A plate in a tablet press carries the guard frame, two powder feeders and a deck. From the turret's axis, and up from the four 100 mm piers at radius 450 mm and 30°, 90°, 210° and 270°, these bear on it: columns with 39.95 mm pilots, pulled by 50 kN on average and screwed into the piers, whose 90 mm collars press down at 58.5 mm; guard posts at (±550, ±530); corner legs at x ±594 and y ±574; and M12 feeder posts, holding a 0.08 mm gap, at (95, −506), (238, −494), (332, −287), (−465, 223), (−415, 358) and (−192, 395). Turret and cams fill 612 mm diameter, 32 mm dust pipes pass at radius 385 mm, 12° and 192°, and 68 × 33 mm chutes fall at 28° from (95, −327) toward 180° and (−42, 294) toward 110°, starting at 105 mm. Cables rise through the plate into the posts at (526, −506) and (−526, 506), and oil lines at (526, 506). M10 screws hold the legs 70 mm from each corner, at 20 mm; M6 screws hold the dust pipes' flanges, 28 mm to either side and square to the radius, and the chutes' lugs, at (35, −381), (15, −381), (−113, 332) and (−120, 351); 60 a year.

The columns pass their pull to the piers through their own threads, so they only squeeze this plate between collar and pier. Grey iron GJL-300 is strong enough for that. At 60 a year a full-mould casting suits it, as there is no pattern or core box to keep; it is stress relieved, milled and bored.

Four 80 mm pads stand 4 mm below the rest, so only they are machined to meet the piers. Reamed 40 mm holes centre the column pilots with 0.05 mm of play.

The feeders' small gap asks for a stiff plate. A 14 mm skin is backed by a 12 mm rim and 10 mm ribs, and ribs run through all four column seats. The middle opening is 624 mm, 6 mm clear of the cams all round, and a 12 mm wall stiffens its edge, except where one chute cuts into it.

Each feeder post screws into a 30 mm boss, 40 mm deep, with 24 mm of M12 thread. Slots and holes let the chutes, dust pipes, cables and oil lines through.

The model, in build123d:

```python
"""Middle plate, about the turret's axis; z runs up from the floor, and the piers' tops are at z = 1040."""

import math
from build123d import *

UP, DOWN = Vector(0, 0, 1), Vector(0, 0, -1)
REAR = Vector(0, 1, 0)
STANDING = (Align.CENTER, Align.CENTER, Align.MIN)
CUT = Mode.SUBTRACT


def sin(angle):
    return math.sin(math.radians(angle))


def cos(angle):
    return math.cos(math.radians(angle))


def tan(angle):
    return math.tan(math.radians(angle))


def polar(radius, angle, about=(0, 0)):
    return about[0] + radius * cos(angle), about[1] + radius * sin(angle)


def corners(x, y):
    return [(x, y), (-x, y), (-x, -y), (x, -y)]


CLEAR = {3: 3.4, 4: 4.5, 5: 5.5, 6: 6.6, 8: 9, 10: 11, 12: 13.5, 16: 17.5, 20: 22}  # ISO 273
PITCH = {3: 0.5, 4: 0.7, 5: 0.8, 6: 1, 8: 1.25, 10: 1.5, 12: 1.75, 16: 2, 24: 3, 36: 4}
TAP_RUN_OUT = 4  # the legs' threads are tapped this far past the 16 mm wall
PAD = 4
SHEET = 1.5
CASE_W, CASE_D = 1240, 1200
DECK_Z = 1100
SET_BACK = 20  # sill, posts and lintels behind the casing's face
SIDES = {"front": (0, CASE_W / 2, CASE_D / 2), "right": (90, CASE_D / 2, CASE_W / 2), "rear": (180, CASE_W / 2, CASE_D / 2), "left": (270, CASE_D / 2, CASE_W / 2)}  # turn, half length, distance
POST = 100
POSTS = corners(CASE_W / 2 - SET_BACK - POST / 2, CASE_D / 2 - SET_BACK - POST / 2)
LEG = 120
LEG_SCREW_IN = 70
LEG_SCREW_Z = (88, 1060)
PLATE_Z = 1040
PLATE_TOP = DECK_Z - SHEET
FRAME_IN = 26
FRAME_X, FRAME_Y = CASE_W / 2 - FRAME_IN, CASE_D / 2 - FRAME_IN  # half sizes of base and middle plate
CAST_RIM = 16
POST_WAY_D, POST_WAY_IN = 25, 24
POST_WAYS = [(x - math.copysign(POST_WAY_IN, x), y - math.copysign(POST_WAY_IN, y)) for x, y in (POSTS[3], POSTS[1], POSTS[0])]  # cables rise inside two posts, oil lines in a third
COLUMN_PILOT = 40
COLUMNS = [polar(450, angle) for angle in (30, 90, 210, 270)]
TABLE_Z = 1165
FEEDER_ANGLE, FEEDER_GAP = 307.5, 0.08  # the gap under the sole is set by feeler gauge, on three screwed posts with lock nuts
FEEDER_MODULE, PINION_TEETH, IDLER_TEETH, STIRRER_TEETH = 2, 24, 80, 50
FILL_WHEELS = [polar(297, -11.9), polar(297, 11.9)]
IDLER_AT = (FILL_WHEELS[1][0] + math.sqrt((FEEDER_MODULE * (PINION_TEETH + IDLER_TEETH) / 2) ** 2 - FILL_WHEELS[1][1] ** 2), 0)
BARREL_BEARING = -70
BARREL_AT = polar(FEEDER_MODULE * (STIRRER_TEETH + IDLER_TEETH) / 2, BARREL_BEARING, IDLER_AT)
FEEDER_LUGS = [polar(118, -70, BARREL_AT), polar(118, 5, BARREL_AT), polar(104, 58, IDLER_AT)]
HOPPERS = {1: ((405, -380), 220, 1850, 1500), 2: ((-480, -105), 200, 1930, 1600)}  # place, diameter, top, elbow of the spout
CHUTES = {1: ((95, -327), 180, 875), 2: ((-42, 294), 110, 440)}
CHUTE_W, CHUTE_H, CHUTE_Z, CHUTE_SLOPE, CHUTE_LUG = 68, 33, 1145, 28, 70  # a closed tunnel of 65 x 30, which ISO 13857 lets a hand into for 200 at most
LUG_SCREWS = [(-10, 20), (10, 20)]
NOZZLE_R = 385
NOZZLE_ANGLES = (12, 192)
NOZZLE_D = 32


def along(point, way, across=None):
    """The place at point whose z runs along way."""
    return Plane(origin=point, z_dir=way, x_dir=across).location


def at_z(points, z):
    return [(x, y, z) for x, y in points]


def at_y(points, y):
    return [(x, y, z) for x, z in points]


def point_in(place, point=(0, 0, 0)):
    return (place * Pos(point)).position


def level(z):
    return Plane.XY.offset(z)


def boss(diameter, points, length, way=UP, mode=Mode.ADD):
    with Locations(*[along(point, way) for point in points]):
        Cylinder(diameter / 2, length, align=STANDING, mode=mode)


def drill(diameter, points, depth, way=DOWN):
    boss(diameter, points, depth, way, CUT)


def core_size(d, pitch=None):
    return round(d - (pitch or PITCH[d]) + 0.01, 1)


def sink(points, way, *profile):
    """A round hole with that (radius, depth) profile at each point."""
    with BuildPart() as hole:
        revolve(half_section((0, 0), *profile, (0, profile[-1][1])))
    with Locations(*[along(point, way) for point in points]):
        add(hole.part, mode=CUT)


def tap(d, points, depth, way=DOWN):
    """A blind thread; its core hole goes three pitches deeper."""
    sink(points, way, (d / 2, 0), (d / 2, depth), (core_size(d) / 2, depth), (core_size(d) / 2, depth + 3 * PITCH[d]))


def ream(diameter, points, depth, way=DOWN, lead_in=1, both_ends=False):
    """A reamed or bored fit with its lead-in."""
    r = diameter / 2
    sink(points, way, (r + lead_in, 0), (r, lead_in), *([(r, depth - lead_in), (r + lead_in, depth)] if both_ends else [(r, depth)]))


def outline(points, plane=Plane.XY):
    """A polygon; a third number rounds that corner, or chamfers it if it is negative."""
    if sum(a[0] * b[1] - b[0] * a[1] for a, b in zip(points, [*points[1:], points[0]])) < 0:
        points = points[::-1]
    with BuildSketch(plane) as sketch:
        Polygon(*[point[:2] for point in points], align=None)
        for u, v, size in [point for point in points if any(point[2:])]:
            (fillet if size > 0 else chamfer)(sketch.vertices().sort_by_distance((u, v, 0))[0], abs(size))
    return sketch.sketch


def half_section(*points):
    """The (radius, z) outline of a turned piece."""
    return outline(list(points), Plane.XZ)


def window(u, v, radius, plane=Plane.XY):
    """A rounded rectangle between two values on each axis."""
    with BuildSketch(plane) as sketch:
        with Locations((sum(u) / 2, sum(v) / 2)):
            RectangleRounded(abs(u[1] - u[0]), abs(v[1] - v[0]), radius)
    return sketch.sketch


def sharp_corners(sketch):
    ends = [(edge @ k, edge % k) for edge in sketch.edges() for k in (0, 1)]
    ways = [(vertex, [way for point, way in ends if (point - Vector(vertex)).length < 1e-4]) for vertex in sketch.vertices()]
    return [vertex for vertex, (a, b) in ways if a.cross(b).length > 0.05]


def rooms(plan, ribs, thickness, bosses, radius=10):
    """What ribs (from, to) and bosses (centre, diameter) leave of a floor plan."""
    with BuildSketch() as sketch:
        add(plan)
        for start, end in ribs:
            SlotCenterPoint((Vector(start) + Vector(end)) / 2, end, thickness, mode=CUT)
        for centre, diameter in bosses:
            with Locations(centre):
                Circle(diameter / 2, mode=CUT)
        fillet(sharp_corners(sketch), radius)
    return sketch.sketch


def bays(plan, mouth, floor, root=5):
    """Cored pockets between two heights, with a fillet round their floor."""
    with BuildPart() as cores:
        extrude(Pos(0, 0, mouth) * plan, floor - mouth, dir=UP)
        fillet(cores.edges().group_by(Axis.Z)[-1 if floor > mouth else 0], root)
    add(cores.part, mode=CUT)


def side_place(side):
    """x along a side of the casing, y inward from its face."""
    turn, _, distance = SIDES[side]
    return Rot(0, 0, turn) * Pos(0, -distance, 0)


def feeder_place(side):
    return Rot(0, 0, FEEDER_ANGLE + 180 * (side - 1)) * Pos(0, 0, TABLE_Z + FEEDER_GAP)


def handed(points, side):
    return [(x, y if side == 1 else -y) for x, y in points]


def feeder_points(points, side):
    return [tuple(point_in(feeder_place(side), (x, y, 0)))[:2] for x, y in handed(points, side)]


def chute_plan(side):
    mouth, heading, _ = CHUTES[side]
    return Pos(*mouth, 0) * Rot(0, 0, heading)


def chute_slot(side, top, bottom, gap=1.5):
    """The opening that a chute needs through a level slab."""
    start, end = (CHUTE_Z - top) / tan(CHUTE_SLOPE), (CHUTE_Z + CHUTE_H / cos(CHUTE_SLOPE) - bottom) / tan(CHUTE_SLOPE)
    return window((start - gap, end + gap), (-CHUTE_W / 2 - gap, CHUTE_W / 2 + gap), 1.5 * gap, Plane(chute_plan(side)))


def chute_lug_place(side):
    return chute_plan(side) * Pos(CHUTE_LUG, CHUTE_W / 2, DECK_Z)


NOZZLE_SCREWS = [polar(28, angle + side, polar(NOZZLE_R, angle)) for angle in NOZZLE_ANGLES for side in (-90, 90)]
CHUTE_SCREWS = [tuple(point_in(chute_lug_place(side), (x, y, 0)))[:2] for side in CHUTES for x, y in LUG_SCREWS]


def both_sides(x, z):
    return [(-x, z), (x, z)]


def frame_plan(inset):
    return window((inset - FRAME_X, FRAME_X - inset), (inset - FRAME_Y, FRAME_Y - inset), 12)


def frame_slab(bottom, top):
    """Base and middle plate have pads for the legs at their corners."""
    extrude(Pos(0, 0, bottom) * frame_plan(PAD), top - bottom)
    for x, y in corners(1, 1):
        extrude(window((x * (FRAME_X - LEG), x * FRAME_X), (y * (FRAME_Y - LEG), y * FRAME_Y), 12, level(bottom)), top - bottom)


def leg_threads(z):
    with Locations(*[side_place(side) * Pos(point) for side, (_, half, _) in SIDES.items() for point in at_y(both_sides(half - FRAME_IN - LEG_SCREW_IN, z), FRAME_IN)]):
        tap(10, [(0, 0, 0)], CAST_RIM + TAP_RUN_OUT, REAR)


def feeder_posts():
    return [point for side in HOPPERS for point in feeder_points(FEEDER_LUGS, side)]


def middle_plate_casting():
    rim = PLATE_Z + PAD
    ribs = [((0, -FRAME_Y), (0, FRAME_Y)), *[both_sides(FRAME_X, y) for _, y in COLUMNS[::2]]]
    with BuildPart() as plate:
        frame_slab(rim, PLATE_TOP)
        bays(rooms(frame_plan(CAST_RIM), ribs, 10, [((0, 0), 648), *[(column, 80) for column in COLUMNS]]), rim, PLATE_TOP - 14)
        boss(80, at_z(COLUMNS, PLATE_Z), PAD)
        boss(36, at_z(POSTS, PLATE_TOP), 24, DOWN)
        boss(30, at_z(feeder_posts(), PLATE_TOP), 40, DOWN)
        drill(624, [(0, 0, PLATE_TOP)], PLATE_TOP - rim)
        for side in CHUTES:
            extrude(Pos(0, 0, rim) * chute_slot(side, PLATE_TOP, rim, 3), PLATE_TOP - rim, mode=CUT)
    return plate.part


with BuildPart() as plate:
    add(middle_plate_casting())
    ream(COLUMN_PILOT, at_z(COLUMNS, PLATE_TOP), PLATE_TOP - PLATE_Z, lead_in=2)
    drill(CLEAR[12], at_z(POSTS, PLATE_TOP), 24)
    drill(POST_WAY_D, at_z(POST_WAYS, PLATE_TOP), 24)
    tap(12, at_z(feeder_posts(), PLATE_TOP), 24)  # also for lifting eyes
    drill(NOZZLE_D + 2, at_z([polar(NOZZLE_R, angle) for angle in NOZZLE_ANGLES], PLATE_TOP), 24)
    tap(6, at_z(NOZZLE_SCREWS + CHUTE_SCREWS, PLATE_TOP), 16)
    leg_threads(LEG_SCREW_Z[1])

result = plate.part
```
